A guard is wanted for the underside of a quadcopter's nose, so that gravel and knocks meet it before they meet the deck's edge. It lies flat under the deck.

From the aircraft's centre, with y aft and in mm, the deck's front edge runs straight at y = -100 between x = ±7.5. It juts forward to about -102 near x = ±10.5 and slopes back to x = ±19.8 at y = -91. Two M3 posts stand on the deck at (±15.5, -90), and their screws come up from below. The deck has a window 11 mm wide from y = -94 to -72. It also has two slots at (±10.75, -95), about 8 mm long, which should be covered from below. No flight load reaches this part. One per aircraft, 3,000 a year.

With no flight load, the part can be light and expendable. Phenolic laminate suits that: 2.5 mm sheet, drilled and routed, with no coating.

The outline follows the deck's nose but stands about 1.3 mm ahead of it, so a frontal knock lands on laminate. The two prongs do the same for the jutting corners. The lip is held by the two screws that already go into the posts, through 3.2 mm holes, so it adds no fasteners and can be replaced alone.

A slot 15 mm wide and 8 mm long in the middle takes out weight where the deck is open too. It ends at x = ±7.5 and leaves solid laminate under the two deck slots, whose inner edges lie at about 9.4 mm. The corners have radii of 2 to 6 mm, which keeps them from chipping.

The part in OpenSCAD (millimetres):

```openscad
// Front lip.

$fn = 96;

FRONT_LIP_T = 2.5;
M3_CLEAR = 3.2;
FRONT_POST = [15.5, -90];
SLOT = [15, 8];  // overall length and width
eps = 0.01;

function unit(v) = v / norm(v);

// The points of the arc that rounds corner p, between its neighbours.
function bend(before, p, after, radius) =
    let (
        back = unit(before - p),
        on = unit(after - p),
        angle = acos(max(-1, min(1, back * on))),
        centre = p + unit(back + on) * radius / sin(angle / 2),
        start = p + back * radius / tan(angle / 2) - centre,
        from = atan2(start[1], start[0]),
        sweep = sign(cross(-back, on)) * (180 - angle),
        steps = max(1, ceil($fn * abs(sweep) / 360))
    )
    [for (i = [0 : steps]) centre + radius * [cos(from + sweep * i / steps), sin(from + sweep * i / steps)]];

// The corners of one side, and their mirror images in x.
function both_sides(half) =
    concat(half, [for (i = [len(half) - 1 : -1 : 0]) [-half[i][0], half[i][1], half[i][2]]]);

// A polygon of [x, y, corner radius].
module rounded(corners) {
    n = len(corners);
    points = [for (c = corners) [c[0], c[1]]];
    polygon([
        for (k = [0 : n - 1])
            each bend(points[(k + n - 1) % n], points[k], points[(k + 1) % n], corners[k][2])
    ]);
}

module pair(x, y) {
    for (side = [-1, 1])
        translate([side * x, y]) children();
}

module slot(length, width) {
    hull()
        pair((length - width) / 2, 0) circle(d = width);
}

difference() {
    linear_extrude(FRONT_LIP_T)
        difference() {
            rounded(both_sides([
                [7.5, -101.3, 2],
                [10.3, -104.5, 2],
                [16.5, -98.8, 6],
                [20.5, -90, 5],
                [19.5, -84.5, 3],
                [11, -84, 4],
                [6, -77, 3]
            ]));
            translate([0, -91]) slot(SLOT[0], SLOT[1]);
        }
    pair(FRONT_POST[0], FRONT_POST[1])
        translate([0, 0, -eps]) cylinder(d = M3_CLEAR, h = FRONT_LIP_T + 2 * eps);
}
```
